At the top of a grapple's oil swivel, a ball bearing must be kept in its seat and clean. The fixed housing is 130 across with a flat top; the bearing's outer race, 80 outside and about 65 inside, lies 4 below that top in an 80 bore, while the turning shaft end, 50 across with a circlip of 57 just above the bearing, stands 2 above it. Four M10 screws on a 104 circle pass down through the housing and can hold this part too. It sees no oil pressure, only a few hundred newtons of upward push from the hoses, and 150 are made a year.

The part must press on the race that stands still and touch nothing that turns. A disc turned from S355 does both.

A spigot of 79.9 enters the 80 bore and reaches 4 down, just to the race. It is hollowed to 70, so only its rim bears, on the outer race alone. The hollow goes on 4 above the housing's top, which leaves 2 over the shaft end.

The disc is 130 across, flush with the housing, and 10 thick; 6 remain over the hollow, plenty for a few hundred newtons. Four holes of 11 let the housing's own screws clamp it, so it needs none of its own. It is zinc plated against damp.

The part in FreeCAD (millimetres):

```python
"""Swivel cover."""

import math

import FreeCAD as App
import Part
from FreeCAD import Vector

LEAD_IN = 1
CLEARANCE = {8: 9, 10: 11, 12: 13.5, 16: 17.5, 20: 22}
FIT = 0.1
SWIVEL_D = 130
SWIVEL_H = 126
SWIVEL_PCD = 104
ROTOR_D = 70
BEARING_D = 80
BEARING_W = 16
BEARING_Z = 106
SWIVEL_COVER_T = 10
SWIVEL_RECESS = 4


def polar(radius, angle):
    a = math.radians(angle)
    return Vector(radius * math.cos(a), radius * math.sin(a), 0)


def around(count, pcd, start=0):
    return [polar(pcd / 2, start + 360 * k / count) for k in range(count)]


COVER_SPIGOT = SWIVEL_H - BEARING_Z - BEARING_W


def turned(*points):
    """The half section of a round piece, from (diameter, z) points."""
    corners = [Vector(d / 2, 0, z) for d, z in points]
    return Part.Face(Part.makePolygon(corners + corners[:1]))


section = turned(
    (0, SWIVEL_RECESS),
    (ROTOR_D, SWIVEL_RECESS),
    (ROTOR_D, -COVER_SPIGOT),
    (BEARING_D - FIT - LEAD_IN, -COVER_SPIGOT),
    (BEARING_D - FIT, LEAD_IN / 2 - COVER_SPIGOT),
    (BEARING_D - FIT, 0),
    (SWIVEL_D, 0),
    (SWIVEL_D, SWIVEL_COVER_T - LEAD_IN),
    (SWIVEL_D - 2 * LEAD_IN, SWIVEL_COVER_T),
    (0, SWIVEL_COVER_T),
)
cover = section.revolve(Vector(0, 0, 0), Vector(0, 0, 1), 360)

holes = [
    Part.makeCylinder(CLEARANCE[10] / 2, SWIVEL_COVER_T + 2, p - Vector(0, 0, 1))
    for p in around(4, SWIVEL_PCD, 45)
]
cover = cover.cut(holes)

result = cover
Part.show(result)
```
